This nut holds down the bonnet of a hand diaphragm valve with 10 kN, so that a narrow land under the bonnet seals the foils' rims; the bonnet must not turn while it is tightened, or the land would scuff the foils. From the top of the bonnet's 26 mm flange as datum, a 20 mm neck rises through the nut, and the 316L body has an M30 × 1 male thread from 3.3 to 12.3 mm below and a shoulder 15.3 mm below. Above, the knob's skirt, 32.5 mm inside, comes down to 5.7 mm from the flange, and an indicator disc sits 16.8 mm up; the line's other large nuts take a 27 mm spanner, and 2,400 of these are needed a year, for indoor use.

The spanner's grip sits above the flange, where only the 20 mm neck has to pass. A 27 mm hexagon fits there, shares the line nuts' spanner, and at 31.2 mm over corners clears the knob's 32.5 mm skirt. It ends 12.7 mm above the flange, clear of the indicator disc.

The nut is turned from 303 bar, threaded, and the hexagon milled. Silver inside stops its thread galling on the steel body. It also lets the nut's shoulder slip on the bonnet while the dry sealing land holds the bonnet still.

With friction of 0.17, thread and shoulder take 10 kN × 0.17 × (17 + 11.6) mm = 49 N m, so about 50 N m tightens it.

The wall is thinnest beside the shoulder, at 2.5 mm: 10,000 N / 255 mm² is 39 MPa in tension. The skirt is 37 mm across and stops 2 mm above the body's shoulder, so the clamp force all goes to the seal.

CAD program (CadQuery, mm):

```python
"""Bonnet nut. Its silvered shoulder slips on the bonnet, which the dry land holds still.

The skirt's lower end lies on z = 0, and the top of the bonnet's flange at z = 13.3.
V_LIP_Z, BONNET_Z and V_NUT_Z are heights in the valve, from its flow axis.
"""

import math
import cadquery as cq

V_THREAD = 30
V_LIP_Z = 22
FOIL = 0.15
V_PLIES = 2
BONNET_D = 20
BONNET_FLANGE = 5
V_NUT_D, V_NUT_Z, V_NUT_H, V_NUT_STEP, V_NUT_TOP_D = 37, 14, 18, 12, 35
V_NUT_AF, V_NUT_HEX = 27, 8  # inside the knob's skirt: 50 N m seat the diaphragms' rim with 10 kN
BONNET_Z = V_LIP_Z + V_PLIES * FOIL
V_NUT_DEEP = BONNET_Z + BONNET_FLANGE - V_NUT_Z


def half_section(*corners):
    """Half section of a round piece, from (diameter, height) corners."""
    return cq.Workplane("XZ").polyline([(d / 2, z) for d, z in corners]).close()


def hexagon(af, z0, z1):
    """A spanner hexagon, its corners chamfered at 20 degrees."""
    face, corners = af - 0.4, af / math.cos(math.radians(30)) + 0.1
    drop = (corners - face) / 2 * math.tan(math.radians(20))
    envelope = half_section(
        (0, z0), (face, z0), (corners, z0 + drop), (corners, z1 - drop), (face, z1), (0, z1)
    ).revolve(360, (0, 0, 0), (0, 1, 0))
    return (
        cq.Workplane("XY")
        .workplane(offset=z0)
        .polygon(6, af / math.cos(math.radians(30)))
        .extrude(z1 - z0)
        .intersect(envelope)
    )


top = V_NUT_H + V_NUT_HEX
shoulder = (
    cq.Workplane("XY")
    .workplane(offset=V_NUT_STEP)
    .circle(V_NUT_TOP_D / 2)
    .extrude(V_NUT_H - V_NUT_STEP)
    .faces(">Z")
    .edges()
    .chamfer(0.8)
)
nut = (
    cq.Workplane("XY")
    .circle(V_NUT_D / 2)
    .extrude(V_NUT_STEP)
    .edges("%CIRCLE")
    .chamfer(0.8)
    .union(shoulder)
    .union(hexagon(V_NUT_AF, V_NUT_DEEP, top))
    .faces("<Z")
    .workplane(origin=(0, 0, 0))
    .cboreHole(BONNET_D + 0.2, V_THREAD, V_NUT_DEEP)
)

result = nut
```
